Behind the suction inlet of a robot floor sweeper, a washable cloth should dry-wipe the floor. It hangs from a strip of hook-and-loop tape, 64 x 8 mm, whose underside is 3.5 mm above the floor. Two support wheels stand to its left and right, their inner sides 89.6 mm apart, and there is free floor for 35 mm behind the tape's front edge. The wheels must keep carrying the robot: the cloth may press with only about 0.1 N, because a total drag of about 0.4 N makes the robot turn away as if it had hit a wall. It has to ride over tile edges of 1 mm. The yearly need is 200,000, plus spares.

Drag decides this piece. A pad held flat under the body would take weight off the wheels, so only a 10 mm hem is fixed to the tape and the rest trails. In use the cloth slopes down 2 mm from the hem at 12 degrees, and its last 12 mm lie flat on the floor. It presses with little more than its own stiffness, and a tile edge simply lifts it. The 0.1 N is an estimate to be tested.

The material is microfibre felt, 1.5 mm thick, cut with a die to 72 mm wide with R2 corners. That leaves 8.8 mm to each wheel. After cutting it is heat-set over a form, which gives the two soft bends, 4 mm in radius on the inside. The program draws the cloth as the form sets it, before the floor bends it. Set to just the shape that it takes on the floor, the tail would only touch the floor and press with its own weight, less than 0.01 N. So the form sets the tail's end 2.5 mm below the floor, and its heel, where the tail begins, 0.8 mm: the floor then bends it back up, and its stiffness presses it down. The tail slants because one set level would tip up off the floor behind its heel. If the felt's modulus in bending is 2 N/mm2, which is assumed, 0.8 mm at the heel, 9.8 mm behind the hem, gives 3 x 2 x (72 x 1.5^3 / 12) x 0.8 / 9.8^3 = 0.1 N. Whether the bends outlast washing is to be tested.

CAD program (CadQuery, mm):

```python
"""Mop. Hangs by its hem and trails on the floor, so that the idlers carry the robot. Drawn as heat-set, with the floor on z = 0. Its front edge is on y = 0."""

import math
import cadquery as cq

FINE_DRAFT = 0.6  # only the default angle of lean(), not used for the mop
BELLY_Z = 5
MOP_L = 72
MOP_W = 32
MOP_T = 1.5
MOP_CORNER = 2
MOP_HEM = 10
MOP_DROOP = 12  # once the floor has bent it back up
MOP_BEND_R = 4
MOP_SET = 2.5  # the form sets the tail's end this far below the floor, and its heel a third as far, so that it presses
TAPE_T = 1.5
HEM_Z = BELLY_Z - TAPE_T - MOP_T


def lean(height, angle=FINE_DRAFT):
    return abs(height) * math.tan(math.radians(angle))


MOP_KNEE = MOP_HEM + lean(MOP_BEND_R, MOP_DROOP / 2)  # from its front edge, on the underside
MOP_HEEL = MOP_KNEE + lean(HEM_Z, 90 - MOP_DROOP)

skew = lean(MOP_T, MOP_DROOP / 2)
inside = [(-MOP_KNEE, HEM_Z), (-MOP_HEEL - skew, MOP_T - MOP_SET / 3)]
outside = [(-MOP_KNEE - skew, HEM_Z + MOP_T), (-MOP_HEEL, -MOP_SET / 3)]
mop = (
    cq.Workplane("YZ")
    .workplane(offset=-MOP_L / 2)
    .polyline([(0, HEM_Z), (0, HEM_Z + MOP_T), outside[0], inside[1], (-MOP_W, MOP_T - MOP_SET), (-MOP_W, -MOP_SET), outside[1], inside[0]])
    .close()
    .extrude(MOP_L)
)
for corners, radius in ((inside, MOP_BEND_R), (outside, MOP_BEND_R + MOP_T)):
    knee, heel = [cq.selectors.NearestToPointSelector((0, y, z)) for y, z in corners]
    mop = mop.edges(knee + heel).fillet(radius)
mop = mop.edges("|Z").fillet(MOP_CORNER)

result = mop
```
